A folding log sawhorse has a crossed pair of legs at each end and a third pair between them. This is the leg of that third pair. It helps to hold the log but must stay off the ground, because the horse stands on its four end feet.

From the pivot axis, the end legs' log faces run 27 mm off the axis up to 289 mm, then slope straight back by 36 mm to their tips at 414 mm. A log must touch all the legs together. Two 54 mm wide rails seat on the same face, centred 42 and 300 mm below the axis; each brings two 4 mm wood screws, 15 mm either side of its centre and 24 mm deep. Rails of the other frame touch the far face, 27 mm from the axis, when folded.

An M10 x 80 carriage bolt takes two such legs, a 2 mm washer and a 10 mm nut. Worst load: 1,190 N square to the log face, 289 mm up. We work in wood, for use in damp yards, and need 6,000 a year.

The lower end is the main choice here. The leg has no work below its second rail, so it is sawn square at 327 mm, flush with that rail's lower edge. The last screw then sits 12 mm from the end, three screw diameters, in a 2.8 mm pilot so that the wood does not split.

The horn follows the given log line exactly, and ends in an 18 mm tip with R2 corners. Taper and pivot hole are routed in one set-up, since any shift between them would lift the log off this leg or off its neighbours.

I use planed beech, 54 x 32 mm with R4 edges. Two legs, washer and nut take 76 mm of the 80 mm bolt. The load bends the leg with 344 Nm, about 22 MPa at the 10.5 mm pivot hole. Under that load the lower end presses against its rail, so the screws there are not drawn out.

CAD program (CadQuery, mm):

```python
"""Short leg."""

from math import radians, tan
import cadquery as cq

LEG_W, LEG_T, LEG_R = 54, 32, 4
HORN = 414
TAPER = 125
TIP_W, TIP_R = 18, 2
PIVOT_HOLE = 10.5  # for a DIN 603 M10 carriage bolt, whose square neck is driven into the wood
PILOT_D = 2.8  # for wood screws of 4 mm
PILOT_DEPTH = 26
RAIL_W = 54
UPPER_RAIL = 42
LOWER_RAIL = 300
SCREW_ROWS = (-15, 15)  # across the rail
SHORT = LOWER_RAIL + RAIL_W / 2
PILOTS = [-rail + row for rail in (UPPER_RAIL, LOWER_RAIL) for row in SCREW_ROWS]
length = SHORT
mitre = 0

edge, toe = LEG_W / 2, LEG_W / 2 * tan(radians(mitre))
side = (
    cq.Workplane("YZ")
    .polyline([(-edge, -length - toe), (edge, -length + toe), (edge, HORN), (edge - TIP_W, HORN), (-edge, HORN - TAPER)])
    .close()
    .extrude(LEG_T, both=True)
    .edges("|X and >Z")
    .fillet(TIP_R)
)
pivot = cq.Workplane("YZ").circle(PIVOT_HOLE / 2).extrude(LEG_T, both=True)
pilots = (
    cq.Workplane("XZ", origin=(0, -edge, 0))
    .pushPoints([(0, z) for z in PILOTS])
    .circle(PILOT_D / 2)
    .extrude(-PILOT_DEPTH)
)

result = (
    cq.Workplane("XY", origin=(0, 0, -length - toe))
    .box(LEG_T, LEG_W, HORN + length + toe, centered=(True, True, False))
    .edges("|Z")
    .fillet(LEG_R)
    .intersect(side)
    .cut(pivot)
    .cut(pilots)
)
```
